This block is barrel and guide housing of a guided pneumatic cylinder (4,000 a year); it has 95 × 40 mm of room and ends short of a yoke 73 mm from its rear face. From that face, a 20 mm piston's seals work between 12.9 and 53.5 mm; covers for 21 mm seats, with O-rings just under 22 mm across, lie behind 22 × 1 circlips, their rims ending at 7.9 and 60.5 mm; and 29 mm to each side 12 mm guide rods, which reach back to 2 mm, run in ball bushes 19 × 28 from 42.5 mm and wrapped bushes 14 × 8 from 33.5 mm, loaded with up to 236 and 200 N. It takes 10 bar through M5 ports in top and side (the top ones closed by flush plugs 5 mm long), 1.2 kN on a cover, two type 8 slot switches, M5 screws from above or M6 from below, with 9 mm sleeves, on 20 × 30 mm centred at 35 mm, and bolts in side and rear.

At 4,000 a year an extrusion die pays: it forms both switch slots and the three through bores, and 6063-T6 extrudes and anodises well. The section is 83 × 36 mm, which leaves 3 mm outside the ball bushes, and it is sawn and faced to 71 mm, 2 mm short of the yoke.

Both bush seats are bored from the front, in line, onto shoulders 28.5 and 37.5 mm deep that set the bushes' positions. Each barrel end steps from a 22 mm mouth with the circlip groove, over a 30° ramp, to the 21 mm seat, so the O-ring never touches the groove.

A 2.2 mm airway runs from each side port above the guide bore to the top port. At the ball bush it leaves 0.9 mm of wall, so the drill must run true. The top port's core hole breaks into the cover seat beyond the cover's rim, clear of the seals. The barrel is honed for them.

The part in build123d (millimetres):

```python
"""Body."""

import math
from build123d import *

BORE = 20
EDGE_BREAK, LEAD_IN = 0.3, 0.5  # chamfers on edges, and on mouths and ends that go together
SEAL_RAMP = 30  # degrees, where a seal has to pass
DRILL_POINT = 140  # degrees, carbide drills
CORE, PITCH = {5: 4.2, 6: 5}, {5: 0.8, 6: 1}  # tap drills and pitches of M5 and M6
THREAD_SINK = 0.2  # countersink beyond a thread's crest
TAP_LEAD, TAP_ROOM = 2.5, 1.5  # pitches: a blind hole is tapped past its full thread by the tap's lead
BODY_L, BODY_W, BODY_H = 71, 83, 36
BODY_CHAMFER = 0.8
SLOT_Y, SLOT_MOUTH, SLOT_DEPTH, SLOT_LIP, SLOT_R = 4.15, 5.5, 5.5, 1.8, 0.2  # T-slots for type 8 proximity switches
SLOT_W = 6.5  # under the lips
GUIDE_Y, GUIDE_TUNNEL = 29, 13  # the guide rods' extruded tunnels
BUSH_SEAT_DEPTH, TAIL_SEAT_DEPTH = 28.5, 37.5  # shoulders of the ball bush and of the tail bush, both seats H7
VENT_DEPTH = 1.2  # vee grooves let the tunnels breathe when the rear face is bolted to a plate
CLIP_BORE, CLIP_BORE_DEPTH = 22, 3.3  # wider than a cover's O-ring, which passes the circlip groove without touching
COVER_SEAT, REAR_SEAT_DEPTH, FRONT_SEAT_DEPTH = 21, 11, 15.5  # H8; its inner end is the ring room into which the port opens
CLIP_GROOVE, CLIP_SLOT, CLIP_EDGE = 23, 1.1, 1.5  # groove for a DIN 472 circlip 22 x 1
MOUNT_X, MOUNT_Y = (25, 45), 15
MOUNT_HOLE, MOUNT_COUNTERBORE, MOUNT_COUNTERBORE_DEPTH = 5.1, 9, 5.7  # passes an ISO 4762 M5 from above, and is the core of the M6 below
MOUNT_THREAD, MOUNT_THREAD_L = 6, 12  # M6 from below
SLEEVE, SLEEVE_DEPTH = 9, 2.1  # H7 recess for a 9 mm centring sleeve
SIDE_Z = 13  # side mounting, above and below the guide
END_Y, END_Z = 19, 6  # end mounting in the rear face, between the barrel, the guides and the rear airway
SIDE_THREAD, SIDE_THREAD_L = 5, 9  # M5 in the side and in the end
SIDE_SLEEVE, SIDE_SLEEVE_DEPTH = 7, 1.6  # H7 recess for a 7 mm centring sleeve
PORT_X, PORT_Y, PORT_THREAD = (10.5, 57), 12.2, 5  # M5 air ports
FACE_PORT_THREAD_L, FACE_PORT_DEPTH = 5.4, 20  # the plug goes in flush
SIDE_PORT_Z, SIDE_PORT_THREAD_L = 11.5, 4.8  # ISO 16030 M5, for fittings that enter 4
AIRWAY, AIRWAY_DEPTH = 2.2, 28  # from the side port over the guide to the face port
BALL_BUSH_D = 19
TAIL_BUSH_D = 14
RAMP = 1 / math.tan(math.radians(SEAL_RAMP))  # a ramp's length for each mm that it rises
MOUTH_RAMP_L = EDGE_BREAK * RAMP
MOUNT_HOLES = [(x, side * MOUNT_Y) for x in MOUNT_X for side in (-1, 1)]
SIDE_HOLES = [(x, side * SIDE_Z) for x in MOUNT_X for side in (-1, 1)]
END_HOLES = [(y, z) for y in (-END_Y, END_Y) for z in (-END_Z, END_Z)]


def point_length(d):
    return d / 2 / math.tan(math.radians(DRILL_POINT / 2))


def tap_depth(thread, full_length):
    return full_length + TAP_LEAD * PITCH[thread]


def core_depth(thread, full_length):
    return tap_depth(thread, full_length) + TAP_ROOM * PITCH[thread]


def turned(*outline):
    """The solid that an outline of (radius, z) sweeps about Z."""
    with BuildPart() as solid:
        with BuildSketch(Plane.XZ):
            with BuildLine():
                Polyline(*outline, close=True)
            make_face()
        revolve(axis=Axis.Z)
    return solid.part


def drilled(d, depth):
    """A blind hole with the drill's point, from z = 0 down."""
    return turned((0, 0), (d / 2, 0), (d / 2, -depth), (0, -depth - point_length(d)))


def recess(d, depth, chamfer_by):
    """A flat-bottomed hole with a chamfered mouth, from z = 0 down."""
    return turned((0, 0), (d / 2 + chamfer_by, 0), (d / 2, -chamfer_by), (d / 2, -depth), (0, -depth))


def tapped(thread, full_length):
    """A blind tapped hole with its countersink, from z = 0 down."""
    with BuildPart() as hole:
        add(drilled(CORE[thread], core_depth(thread, full_length)))
        add(recess(thread, tap_depth(thread, full_length), THREAD_SINK))
    return hole.part


def barrel_end(seat_depth):
    """The mouth with its circlip groove, a ramp into the cover seat, and a ramp into the barrel, from z = 0 down."""
    mouth, groove, seat, barrel = CLIP_BORE / 2, CLIP_GROOVE / 2, COVER_SEAT / 2, BORE / 2
    barrel_depth = seat_depth + (seat - barrel) * RAMP
    return turned((0, 0), (mouth + EDGE_BREAK, 0), (mouth, -MOUTH_RAMP_L),
                  (mouth, -CLIP_EDGE), (groove, -CLIP_EDGE), (groove, -CLIP_EDGE - CLIP_SLOT), (mouth, -CLIP_EDGE - CLIP_SLOT),
                  (mouth, -CLIP_BORE_DEPTH), (seat, -CLIP_BORE_DEPTH - (mouth - seat) * RAMP),
                  (seat, -seat_depth), (barrel, -barrel_depth), (0, -barrel_depth))


def body_section():
    """The extrusion's outline, with the two switch slots."""
    with BuildSketch() as section:
        Rectangle(BODY_W, BODY_H)
        chamfer(section.vertices(), BODY_CHAMFER)
        with Locations((-SLOT_Y, BODY_H / 2), (SLOT_Y, BODY_H / 2)):
            Rectangle(SLOT_MOUTH, SLOT_DEPTH, align=(Align.CENTER, Align.MAX), mode=Mode.SUBTRACT)
            with Locations((0, -SLOT_LIP)):
                Rectangle(SLOT_W, SLOT_DEPTH - SLOT_LIP, align=(Align.CENTER, Align.MAX), mode=Mode.SUBTRACT)
        fillet([v for v in section.vertices() if abs(v.X) < SLOT_Y + SLOT_W], SLOT_R)
    return section.sketch


rear, front = Plane.YZ.reverse(), Plane.YZ.offset(BODY_L)
top, underside = Plane.XY.offset(BODY_H / 2), Plane((0, 0, -BODY_H / 2), x_dir=(1, 0, 0), z_dir=(0, 0, -1))
mounting_side, port_side = Plane.XZ.offset(BODY_W / 2), Plane((0, BODY_W / 2, SIDE_PORT_Z), x_dir=(1, 0, 0), z_dir=(0, 1, 0))
with BuildPart() as body:
    with BuildSketch(Plane.YZ):
        add(body_section())
        Circle(BORE / 2, mode=Mode.SUBTRACT)
        with GridLocations(2 * GUIDE_Y, 0, 2, 1):
            Circle(GUIDE_TUNNEL / 2, mode=Mode.SUBTRACT)
    extrude(amount=BODY_L)
    with Locations(rear):
        add(barrel_end(REAR_SEAT_DEPTH), mode=Mode.SUBTRACT)
        with GridLocations(2 * GUIDE_Y, 0, 2, 1):
            CounterSinkHole(GUIDE_TUNNEL / 2, GUIDE_TUNNEL / 2 + LEAD_IN, counter_sink_angle=90)
    with BuildSketch(Plane.XZ.offset(GUIDE_Y), Plane.XZ.offset(-BODY_W / 2)):  # from each tunnel out to the side
        RegularPolygon(VENT_DEPTH, 4)
    extrude(amount=BODY_W / 2 - GUIDE_Y, mode=Mode.SUBTRACT)
    with Locations(front):
        add(barrel_end(FRONT_SEAT_DEPTH), mode=Mode.SUBTRACT)
        with GridLocations(2 * GUIDE_Y, 0, 2, 1):
            add(recess(BALL_BUSH_D, BUSH_SEAT_DEPTH, LEAD_IN), mode=Mode.SUBTRACT)
            with Locations((0, 0, -BUSH_SEAT_DEPTH)):
                add(recess(TAIL_BUSH_D, TAIL_SEAT_DEPTH - BUSH_SEAT_DEPTH, LEAD_IN), mode=Mode.SUBTRACT)
    with Locations(top):
        with Locations(*MOUNT_HOLES):
            CounterBoreHole(MOUNT_HOLE / 2, MOUNT_COUNTERBORE / 2, MOUNT_COUNTERBORE_DEPTH)
        with Locations(*[(x, PORT_Y) for x in PORT_X]):  # each face port's core hole cuts into its cover seat, beyond the cover's rim
            add(drilled(CORE[PORT_THREAD], FACE_PORT_DEPTH), mode=Mode.SUBTRACT)
            add(tapped(PORT_THREAD, FACE_PORT_THREAD_L), mode=Mode.SUBTRACT)
    with Locations(underside), Locations(*MOUNT_HOLES):
        Hole(MOUNT_THREAD / 2, tap_depth(MOUNT_THREAD, MOUNT_THREAD_L))
        add(recess(SLEEVE, SLEEVE_DEPTH, EDGE_BREAK), mode=Mode.SUBTRACT)
    for face, holes in ((mounting_side, SIDE_HOLES), (rear, END_HOLES)):
        with Locations(face), Locations(*holes):
            add(tapped(SIDE_THREAD, SIDE_THREAD_L), mode=Mode.SUBTRACT)
            add(recess(SIDE_SLEEVE, SIDE_SLEEVE_DEPTH, EDGE_BREAK), mode=Mode.SUBTRACT)
    with Locations(port_side), Locations(*[(x, 0) for x in PORT_X]):
        add(drilled(AIRWAY, AIRWAY_DEPTH), mode=Mode.SUBTRACT)
        add(tapped(PORT_THREAD, SIDE_PORT_THREAD_L), mode=Mode.SUBTRACT)

result = body.part
```
